Behind the tank of an orchard sprayer an arch-shaped opening shows posts and cables, and this part covers its upper third. Heights are above ground, depths forward from the part's seat on the posts. The opening is 568 mm wide up to 1,062 mm, 480 at 1,128 and 352 at 1,190. Its corners are rounded to 42 mm, and the arch's front face lies 56.5 mm ahead. Two posts offer M6 threads 125 mm to each side, at 1,085 and 1,166 mm. Below lies the tank's ledge, at 968 mm; the tank's wall rises 183 mm ahead. The cover should visibly brace the arch toward the tank, and come off forward and up with the tank in place. It meets sun, spray and leaning hands. Yearly number: 200.

The job is a light skin with some depth, open at the back. Vacuum-formed ABS suits that at 200 a year: one mould, then a router trims the edge. The formed wall is drawn as an even 2.7 mm, but that is only its average: the skin has nearly twice the area of its outline, so it takes 5 mm sheet. Each buttress has nearly four times the area of the patch it stands on and comes out thinner, so plugs must push the sheet into the mould there.

A flat flange fills the opening with 3 mm to spare at its sides, top and corners and ends at 974 mm, 6 mm above the ledge. From it grow two hollow buttresses, 122 mm deep, which give the braced look toward the tank. They leave 61 mm to the tank's wall, enough to draw the cover forward and then lift it out.

The flange's six upper corners are rounded to 39 mm, to follow the opening's 42 at the same 3 mm. Rounded to 8 mm, like the two lower ones, they would leave only 0.6 mm at the top corners; the screws' play and the router's tolerance use that up.

For the mould, the buttresses' sides lean by 4 degrees or more and their edges are rounded to 9 mm. Between them a low drum, 34 mm high, stiffens the wide flange.

The four screws sit on flat strips between drum and buttresses, straight over the posts, so tightening them does not bend the sheet. Their 6.6 mm holes are drilled in a jig, and the cover is painted.

CAD program (CadQuery, mm):

```python
"""Cowl. The solid has y up from the ground and z forward from its seat; the constants use the vehicle's axes, x forward, y left and z up, with the seat at COWL_X."""

import cadquery as cq

RIGHT, LEFT = -1, 1
SIDES = (RIGHT, LEFT)
CLEAR = {3: 3.4, 4: 4.5, 5: 5.5, 6: 6.6, 8: 9, 10: 11, 12: 13.5}  # ISO 273 medium
ARCH_OPENING = [(284, 400), (284, 1062), (240, 1128), (176, 1190)]
COWL_X, COWL_WALL, COWL_EDGE, COWL_BOTTOM = -638.5, 2.7, 9, 974
POST_Y = 125
COWL_SCREW_Z = (1085, 1166)
COWL_SCREWS = [(side * POST_Y, z) for side in SIDES for z in COWL_SCREW_Z]
BUTTRESS_Y, BUTTRESS_TOP, BUTTRESS_KNEE = (148, 246), (-580, 1156, 1122), (-516, 1026)  # top: x, inner z, outer z
BUTTRESS_BEVEL = ((190, 1151), (256, 1075))  # y, z on the flange
DRUM_HALF, DRUM_R, DRUM_RISE, DRUM_Z = 102, 130, 34, 1082


def both(half):
    """A closed outline from one half, mirrored in its first coordinate."""
    return half + [(-a, b) for a, b in half[::-1]]


def grown(core, by):
    """The core with a skin of even thickness, which rounds every outside edge."""
    return core.union(core.solids().shell(by))


def facet(a, b, c, inside):
    """The plane through three points, facing away from a fourth."""
    a, b, c, inside = (cq.Vector(p) for p in (a, b, c, inside))
    normal = (b - a).cross(c - a).normalized()
    return cq.Plane(origin=a, normal=normal if normal.dot(inside - a) < 0 else normal * -1)


def trimmed(body, plane, inset=0):
    """The body without what lies in front of the plane, moved back by inset."""
    return body.cut(cq.Workplane(plane).workplane(offset=-inset).rect(2000, 2000).extrude(1000))


def faceted(size, centre, facets, inset):
    """A block cut back behind each facet."""
    block = cq.Workplane("XY", origin=centre).box(*size)
    for plane in facets:
        block = trimmed(block, plane, inset)
    return block


def buttress_core(side):
    """In the cowl's frame: x to the left, y up, z forward from its flange."""
    at = lambda x, y, z: (side * y, z, x - COWL_X)
    (inner, outer), (top_x, inner_z, outer_z), (knee_x, knee_z) = BUTTRESS_Y, BUTTRESS_TOP, BUTTRESS_KNEE
    inside, lean = at(top_x - 20, (inner + outer) / 2, knee_z), 10
    facets = [facet(at(top_x, inner, inner_z), at(top_x, outer, outer_z), at(knee_x, outer, knee_z), inside),
              facet(at(top_x, inner, inner_z), at(top_x, outer, outer_z), at(COWL_X, inner, inner_z + lean), inside),
              facet(at(knee_x, inner, knee_z), at(knee_x, outer, knee_z), at(knee_x, outer, COWL_BOTTOM), inside),
              facet(at(knee_x, inner + lean, knee_z), at(knee_x, inner + lean, inner_z), at(COWL_X, inner - lean / 2, knee_z), inside),
              facet(at(knee_x, outer, knee_z), at(knee_x, outer, inner_z), at(COWL_X, outer + lean, knee_z), inside),
              facet(at(knee_x, inner, COWL_BOTTOM + 2.5 * lean), at(knee_x, outer, COWL_BOTTOM + 2.5 * lean), at(COWL_X, outer, COWL_BOTTOM + 1.6 * lean), inside)]
    (y0, z0), (y1, z1) = BUTTRESS_BEVEL
    facets.append(facet(at(COWL_X, y0, z0), at(COWL_X, y1, z1), at(knee_x, y1 - 1.5 * lean, z1 - lean), inside))
    return faceted((200, 300, 160), (side * 200, 1080, 60), facets, COWL_EDGE)


def cowl_skin(inset=0):
    """A flange with two buttresses and a drum between them."""
    drum = (
        cq.Workplane("YZ", origin=(-DRUM_HALF - 20, DRUM_Z, DRUM_RISE - DRUM_R))
        .circle(DRUM_R - inset)
        .extrude(2 * DRUM_HALF + 40)
    )
    for side in SIDES:
        drum = trimmed(drum, cq.Plane(origin=(side * DRUM_HALF, DRUM_Z, DRUM_RISE), normal=(side * 4, 0, 1)), inset)
    drum = trimmed(drum, cq.Plane(origin=(0, DRUM_Z, -20), normal=(0, 0, -1)))
    drum = drum.edges(">Z").fillet(COWL_EDGE - inset)

    skin = cq.Workplane("XY", origin=(0, 1080, COWL_WALL - inset)).rect(640, 290).extrude(-40).union(drum)
    for side in SIDES:
        skin = skin.union(grown(buttress_core(side), COWL_EDGE - inset))
    flange = sorted(skin.faces("|Z").vals(), key=lambda f: f.Area())[-2]
    return skin.newObject([e for w in flange.innerWires() for e in w.Edges()]).fillet(3 + inset)


def cowl_edge():
    """It lies 3 inside the opening, whose corners are rounded to 42; the upper corners follow them."""
    return (
        cq.Workplane("XY")
        .polyline(both([(ARCH_OPENING[0][0], COWL_BOTTOM - 3), *ARCH_OPENING[1:]]))
        .close()
        .offset2D(-3, "intersection")
        .extrude(200)
        .edges("|Z")
        .filter(lambda e: e.Center().y > COWL_BOTTOM + 1)
        .fillet(39)
        .edges("|Z")
        .filter(lambda e: e.Center().y < COWL_BOTTOM + 1)
        .fillet(8)
    )


cowl = (
    cowl_skin()
    .cut(cowl_skin(COWL_WALL))
    .intersect(cowl_edge())
    .cut(cq.Workplane("XY").pushPoints(COWL_SCREWS).circle(CLEAR[6] / 2).extrude(10))
)

result = cowl
```
